Two hand clamps lock a rotary table by pulling blocks down onto its rim. Each needs a screw turned by a lever. Heights are from the pad under the block.

- The pad is tapped M12, 29 mm deep.
- The screw presses on a shim ring, 12 × 18 × 1 mm, whose top is at 24 mm in a 19.5 mm recess.
- The lever has an M10 stud, 15.5 mm long, and an 11.5 mm neck. Its axis must be between 35 and 40 mm high.
- The table's rim passes 15 mm from the screw's axis. Nothing may rise above 50 mm.
- The lever cannot swing a full circle, so it must be possible to choose where it comes tight.
- Tension 3 kN, from 100 N on the lever.
- 1,200 a year.

The main problem is timing: the lever must come tight pointing outward, wherever the thread happens to start. The M10 hole therefore goes right across the head and has a 12 mm seat on both sides. The lever can enter from either, which shifts it by half a turn. The shim ring does the rest, at 21 degrees for each 0.1 mm.

The head is 19 mm in diameter, so it enters the recess and clears the rim by 5.5 mm. It is 24 mm high and ends at 48 mm, leaving room for the screw to rise as it is loosened.

The shank is 45 mm long and reaches 21 mm into the pad. Its first 19 mm, inside the block, is plain. At 3 kN the M12 thread sees 3,000 / 84 = 36 MPa. The screw is turned from C45, cross-drilled and chromed.

The model, in build123d:

```python
"""Clamp screw. The underside of its head is at z = 0, which is 24 mm above the pad."""

from build123d import *

EDGE = 0.5
STUD_M = 10
RELIEF_W = 3
CLAMP_SCREW_L = 45
HEAD_D = 19
HEAD_H = 24
LEVER_Z = 13.5
LEVER_SEAT = 7
LEVER_NECK = 11.5


def half_section(*corners):
    """Half a turned section through (diameter, z) corners; a third number chamfers that corner, or rounds it if negative."""
    with BuildSketch(Plane.XZ) as section:
        Polygon(*[(d / 2, z) for d, z, *_ in corners], align=None)
        for d, z, size in (corner for corner in corners if len(corner) == 3):
            (chamfer if size > 0 else fillet)(section.vertices().sort_by_distance((d / 2, z, 0))[0], abs(size))
    return section.sketch


def ring_section(bore, d, h, lower=EDGE, upper=EDGE):
    return half_section((bore, 0), (d, 0, lower), (d, h, upper), (bore, h))


def drill(d, depth, at, way):
    """Cuts a hole from a point along a direction."""
    add(Solid.make_cylinder(d / 2, depth, Plane(at, z_dir=way)), mode=Mode.SUBTRACT)


def stud_section(d, length, relief=None, lead=1):
    """A shank below z = 0, with a thread relief under the shoulder if its diameter is given."""
    neck = [(d, -RELIEF_W), (relief, -RELIEF_W), (relief, 0)] if relief else [(d, 0)]
    return half_section((0, -length), (d, -length, lead), *neck, (0, 0))


with BuildPart() as screw:
    revolve(ring_section(0, HEAD_D, HEAD_H), Axis.Z)
    revolve(stud_section(12, CLAMP_SCREW_L), Axis.Z)
    drill(STUD_M, 2 * HEAD_D, (HEAD_D, 0, LEVER_Z), (-1, 0, 0))
    with PolarLocations(LEVER_SEAT, 2):
        drill(LEVER_NECK + 0.5, HEAD_D, (0, 0, LEVER_Z), (1, 0, 0))

result = screw.part
```
